When a robot's waist overruns its range, this lug under the turning flange strikes a fixed, padded block and stops the arm, with a force estimated at up to 70 kN across the lug, about 185 from the waist axis. The flange's flat underside has four M8 threads at radius 151.5, at 4° and 12° either side of the lug's middle line, and two hardened 10 mm pins at radius 151, 17° either side, standing 18 out. Inside lies a skirt of Ø274 with a 3 mm root fillet, the fixed pads reach from 174 to 216 out and from 15 to 65 below the flange, and whatever lies beside the striking part has to swing past them on the inside; 300 a year.

Forged blanks would need dies, so the lug is milled from 42CrMo4 bar that is bought quenched and tempered. It needs no heat treatment afterwards.

A curved foot, 24 mm wide between radii 141 and 165, spans 21° to each side. It clears the skirt's fillet by 1 mm and the pads by 9. From it a nose 24 wide runs out to 210. At 38 mm deep the lug meets the pads over 23 mm of height.

Taken at the foot's outer edge, the blow bends the nose with 70,000 × 20 / (38 × 24² / 6) = 384 MPa, before the 9 mm root fillets are counted. Tempered 42CrMo4 stands that.

The pins sit in blind holes of 10.2 and take the blow's sideways push once the joint slips. The blow lands about 26.5 below the flange, so the screws also have to keep the lug from tipping over the foot's end, 50 from its middle line. That takes 70,000 × 26.5 / 50 = 37 kN, or 9.3 kN for each screw. M8 screws of class 12.9, fully tightened, clamp with over 25 kN each. The blind ends shut the pins in. The M8 heads are sunk 9 mm into the underside.

The part in build123d (millimetres):

```python
"""J1 stop lug."""

from math import cos, radians, sin, tan
from typing import NamedTuple
from build123d import *

UP = (0, 0, 1)
DOWN = (0, 0, -1)
PITCH = {3: 0.5, 4: 0.7, 5: 0.8, 6: 1, 8: 1.25, 10: 1.5, 12: 1.75}
CLEARANCE = {3: 3.4, 4: 4.5, 5: 5.5, 6: 6.6, 8: 9, 10: 11, 12: 13.5}
COUNTERBORE = {4: 7.6, 5: 9.5, 6: 11, 8: 14, 10: 17.5, 12: 20}


class Holes(NamedTuple):
    """Like holes: their mouths, the way in, and the depth of the full diameter or of the thread."""
    at: list
    way: tuple
    d: float
    depth: float
    kind: str = "drill"  # or "tap", "ream"
    through: bool = False
    head: tuple = (0, 0)  # counterbore: diameter, depth
    fine: float = 0  # the pitch, if not coarse
    lead: float = 0  # the chamfer at the mouth

    @property
    def pitch(self):
        return self.fine or PITCH[self.d]

    @property
    def drill_d(self):
        return round(self.d - self.pitch + 0.01, 1) if self.kind == "tap" else self.d - 0.2 * (self.kind == "ream")

    @property
    def drill_depth(self):
        return self.depth + (0 if self.through else 3 * self.pitch if self.kind == "tap" else self.kind == "ream")


def polar(r, angle, centre=(0, 0)):
    return centre[0] + r * cos(radians(angle)), centre[1] + r * sin(radians(angle))


def on_z(z, points):
    return [(x, y, z) for x, y in points]


def clear(at, way, size, depth, sunk=0, lead=0):
    return Holes(at, way, CLEARANCE[size], depth, through=True, head=(COUNTERBORE[size], sunk) if sunk else (0, 0), lead=lead)


LUG_BOLTS = [polar(151.5, a) for a in (-12, -4, 4, 12)]
LUG_PINS, LUG_PIN = [polar(151, a) for a in (-17, 17)], (10, 30, 12)  # two dowels take the blow: diameter, length, in the turntable
LUG_R, LUG_ANGLE, LUG_NOSE, LUG_H = (141, 165), 21, (210, 24), 38
LUG_HOLES = clear(on_z(-LUG_H, LUG_BOLTS), UP, 8, LUG_H, 9)
LUG_PIN_HOLES = Holes(on_z(0, LUG_PINS), DOWN, 10.2, LUG_PIN[1] - LUG_PIN[2] + 0.5)  # blind, so that the dowels are shut in


def revolved(profile):
    """A solid of revolution about z from (diameter, z) corners."""
    with BuildPart(mode=Mode.PRIVATE) as body:
        with BuildSketch(Plane.XZ):
            Polygon(*dict.fromkeys((d / 2, z) for d, z in profile), align=None)
        revolve(axis=Axis.Z)
    return body.part


def mouths(holes):
    return [Plane(at, z_dir=holes.way).location for at in holes.at]


def drill(*patterns):
    for holes in patterns:
        (wide, sunk), deep = holes.head, holes.drill_depth
        over = 0.5 * any(0 < abs(v) < 1 for v in holes.way)  # a slanted hole starts on a curved face
        profile = [(0, -over), (wide, -over), (wide, sunk), (holes.d, sunk)] if sunk else [(0, -over), (holes.d, -over)]
        if holes.lead:
            mouth = profile[1][0]
            profile[1:2] = [(mouth + 2 * (holes.lead + over), -over), (mouth, holes.lead)]
        profile += [(holes.d, holes.depth)]
        profile += [(0, deep)] if holes.through else [(holes.drill_d, holes.depth), (holes.drill_d, deep), (0, deep + holes.drill_d / 2 * tan(radians(20)))]
        cutter = revolved(profile)
        with Locations(*mouths(holes)):
            add(cutter, mode=Mode.SUBTRACT)


def lug_outline():
    with BuildSketch(mode=Mode.PRIVATE) as outline:
        Circle(LUG_R[1])
        Circle(LUG_R[0], mode=Mode.SUBTRACT)
        Polygon((0, 0), polar(200, -LUG_ANGLE), polar(200, LUG_ANGLE), align=None, mode=Mode.INTERSECT)
        with Locations((LUG_NOSE[0], 0)):
            Rectangle(55, LUG_NOSE[1], align=(Align.MAX, Align.CENTER))
        roots = lambda v: abs(abs(v.Y) - LUG_NOSE[1] / 2) < 0.01 and v.X < LUG_R[1]
        fillet(outline.vertices().filter_by(lambda v: not roots(v)), 1.5)
        fillet(outline.vertices().filter_by(roots), 9)
    return outline.sketch


outline = lug_outline()
with BuildPart() as lug:
    extrude(outline, -LUG_H)
    drill(LUG_HOLES, LUG_PIN_HOLES)

result = lug.part
```
